- Short post at the middle of a clean bench's stand, at the rear. It makes two horizontal rails act as one stiff frame, so that the bench's legs cannot lean sideways.
- The rails are closed-wall 40 mm square steel tubes, one above the other. Their centre lines are 425 mm apart and their facing walls 385 mm. The post stands at their mid-length, in the same plane.
- The rails are held to the legs by a single screw at each end, so those joints must be counted as hinges.
- Worst load: sideways on a 10° slope, 265 kg × 9.81 × sin 10° = 451 N acts 670 mm above the floor. It pushes the two rails in opposite directions with 451 × 670 / 425 = 711 N.
- Indoor use; wiped with 70% ethanol. 400 a year.

With hinged rail ends, legs and rails alone would fold like a parallelogram. The post must therefore be rigidly joined to both rails and carry bending.

- It is 40 × 40 × 2.5 mm S235 tube, sawn square to 385 mm and welded at both ends. It is as wide as the rails, so the frame's front and back stay flat.
- The 711 N bends it in an S, with the peak at the welds: 711 × 192.5 mm = 137 N·m. Over a section modulus of about 4,100 mm³ that gives 33 MPa, against a yield of 235 MPa.
- The closed rail walls would seal the tube during welding, and hot air would blow out through the last of the weld. A 4 mm hole in the rear wall vents it.
- The hole is at mid-height, where this bending passes through zero.
- Powder coating follows the welding.

The part in FreeCAD (millimetres):

```python
"""Upright."""

import FreeCAD as App
import Part
from FreeCAD import Vector

SQUARE, SQUARE_WALL, SQUARE_R = 40, 2.5, 5
REAR_RAIL_Z = (165, 590)
UPRIGHT_L = REAR_RAIL_Z[1] - REAR_RAIL_Z[0] - SQUARE
REAR = Vector(0, 1, 0)


def rounded_bar(size, radius, length):
    """Square bar along z about its middle, with rounded long edges."""
    bar = Part.makeBox(size, size, length, Vector(-size / 2, -size / 2, -length / 2))
    long_edges = [e for e in bar.Edges if e.BoundBox.ZLength > length / 2]
    return bar.makeFillet(radius, long_edges)


def square_tube(length, stations=(), *holes):
    """Tube along z about its middle, with holes (wall, diameter) at each station."""
    outside = rounded_bar(SQUARE, SQUARE_R, length)
    inside = rounded_bar(SQUARE - 2 * SQUARE_WALL, SQUARE_R - SQUARE_WALL, length)
    tube = outside.cut(inside)
    for wall, d in holes:
        for z in stations:
            start = Vector(0, 0, z) + wall * (SQUARE / 2 - 4)
            tube = tube.cut(Part.makeCylinder(d / 2, 8, start, wall))
    return tube


result = square_tube(UPRIGHT_L, [0], (REAR, 4))
Part.show(result)
```
